- A dark band round the nose of a robot vacuum. It hides four infrared sensors and must let their light through.
- Datum: centre of the bumper's curve, at floor level; x points backward, z up.
- It is bonded into a recess in the bumper from z 33 to 57 mm, 2 mm deep.
- The bumper's skin there has a radius of 163.5 mm at z 33 and 162.9 mm at z 57.
- Both ends of the recess lie in a plane through x -19.5 at z 73.6, leaning back 11 degrees toward the floor.
- The sensors look out between z 40 and 52: straight ahead, 40 degrees to each side, and 78 degrees to the right.
- It has to lie flush, and survive knocks against furniture by a 3 kg robot at 0.3 m/s.
- Indoors, wiped with a damp cloth. 100,000 a year.

Furniture can hit this band directly, so toughness decides the plastic: polycarbonate, in a dark grade that passes infrared. Acrylic is as clear but cracks more easily.

One moulded band covers all four sensors, so there are no joints in front of them. It fills the 2 mm recess and lies flush with the skin. I leave 0.1 mm at the upper and lower edges and 0.15 mm at each end, enough to drop in without a visible gap.

The skin's lean of 1.5 degrees is also the draft, so the band is drawn upright between two polished faces and needs no slide. That keeps parting lines off the optical surface. It wraps about 85 degrees to each side of the front, a little less than a half circle, so it goes on straight from ahead without being sprung open. The upper and lower edges taper by 0.1 mm toward the back, which leads it into the recess.

CAD program (FreeCAD, mm):

```python
"""Sensor window."""

import math
import FreeCAD as App
import Part
from FreeCAD import Vector

TOP = 73.6
LEAN = 11  # the ends of bumper, window and side wall lean back toward the floor
BUMPER_R = 163.8
BUMPER_FOOT = 23.2
WINDOW_END = -19.5
WINDOW_Z, WINDOW_T = (33, 57), 2


def polar(r, angle):
    return r * math.cos(math.radians(angle)), r * math.sin(math.radians(angle))


def turned(profile, angles=(0, 360)):
    """Revolves a profile of (r, z) about an upright axis."""
    points = [Vector(*polar(r, angles[0]), z) for r, z in profile]
    face = Part.Face(Part.makePolygon(points + points[:1]))
    return face.revolve(Vector(0, 0, 0), Vector(0, 0, 1), angles[1] - angles[0])


def ahead_of(x):
    """All that lies in front of a leaning plane through x at the top of the body."""
    run = math.tan(math.radians(LEAN))
    outline = [(x + TOP * run, 0), (x - 20 * run, TOP + 20), (-250, TOP + 20), (-250, 0)]
    points = [Vector(px, -250, pz) for px, pz in outline]
    return Part.Face(Part.makePolygon(points + points[:1])).extrude(Vector(0, 500, 0))


def bumper_r(z):
    """The bumper's outer radius at a height."""
    return BUMPER_R - (z - BUMPER_FOOT) * math.tan(math.radians(1.5))


def band(z, sunk, proud, less=0):
    """The section of a band that is let into the bumper."""
    low, high = z[0] + less, z[1] - less
    return [(bumper_r(low) - sunk, low + 0.1), (bumper_r(low) + proud, low), (bumper_r(high) + proud, high), (bumper_r(high) - sunk, high - 0.1)]


section = band(WINDOW_Z, WINDOW_T, 0, 0.1)
less = 0.15

piece = turned(section, angles=(85, 275))
piece = piece.common(ahead_of(WINDOW_END - less))

result = piece
Part.show(result)
```
